- This cover closes a service opening in the front column of an electronics assembly machine. Air and electrical units lie behind it.
- Datum: the opening's lower left corner. The opening is 100 mm wide and 410 mm high, in a flat 6 mm steel face.
- Free room around it: from -40 to +124 mm across and from -44 to +454 mm up. Painted covers begin at its right and upper edges.
- It may stand 5 mm proud of the column.
- Opened a few times a year, with a tool.
- A pull of 50 N at any edge may lift that edge 3 mm at most.
- 300 a year.

Opened so rarely, it needs no hinge. It is a flat plate of 1.5 mm DC01, laser-cut to 156 x 485 mm and painted. It overlaps the opening by 34 mm at the left, 22 mm at the right and at least 34 mm above and below. Gaps of 2 mm at the right and 3 mm at the top keep it off the neighbouring paint.

Six M5 button screws hold it in 5.5 mm holes, three down each side, 14 mm outside the opening. With the right row alone only three would have to come out, but the left edge would just lie on the column. With 50 N spread along it, the sheet would bend as a 148 mm arm and lift 1.9 mm. The same pull at one corner bends a strip only about as wide as the arm is long, and would lift it some 6 mm, twice the 3 mm allowed. With the left row the arm at a corner is 46 mm at most and lifts about 0.6 mm, and between two screws, 204 mm apart, a strip 100 mm wide lifts about 1.5 mm. Both keep within the 3 mm. That makes six screws to undo, which is bearable a few times a year. The column's designer is asked for three more M5 threads through the 6 mm face, 14 mm left of the opening and 2, 206 and 410 mm above its lower edge, level with those at the right. With its screw heads it stands 4.3 mm proud. The corners have a 3 mm radius so that they don't cut hands.

The part in CadQuery (millimetres):

```python
"""Column door, drawn from the machine's origin: x runs to the right, y to the rear and z up.
The opening's lower left corner is at x 600, z 160, and the column's face at y -831.5."""

import cadquery as cq

CLEARANCE = {5: 5.5}

HALF_D = 833
SKIN = 1.5
FACE_Y = HALF_D - SKIN
COLUMN_STEP_Z = 612
DOOR_X = (566, 722)
DOOR_Z = (126, COLUMN_STEP_Z - 1)
DOOR_SCREWS = [(x, z) for x in (586, 714) for z in (162, 366, 570)]   # a row on each side of the opening

result = (
    cq.Workplane("XZ", origin=(0, -FACE_Y, 0))
    .center(sum(DOOR_X) / 2, sum(DOOR_Z) / 2)
    .rect(DOOR_X[1] - DOOR_X[0], DOOR_Z[1] - DOOR_Z[0])
    .extrude(SKIN)
    .edges("|Y")
    .fillet(3)
    .faces("<Y")
    .workplane(origin=(0, -HALF_D, 0))
    .pushPoints(DOOR_SCREWS)
    .hole(CLEARANCE[5])
)
```
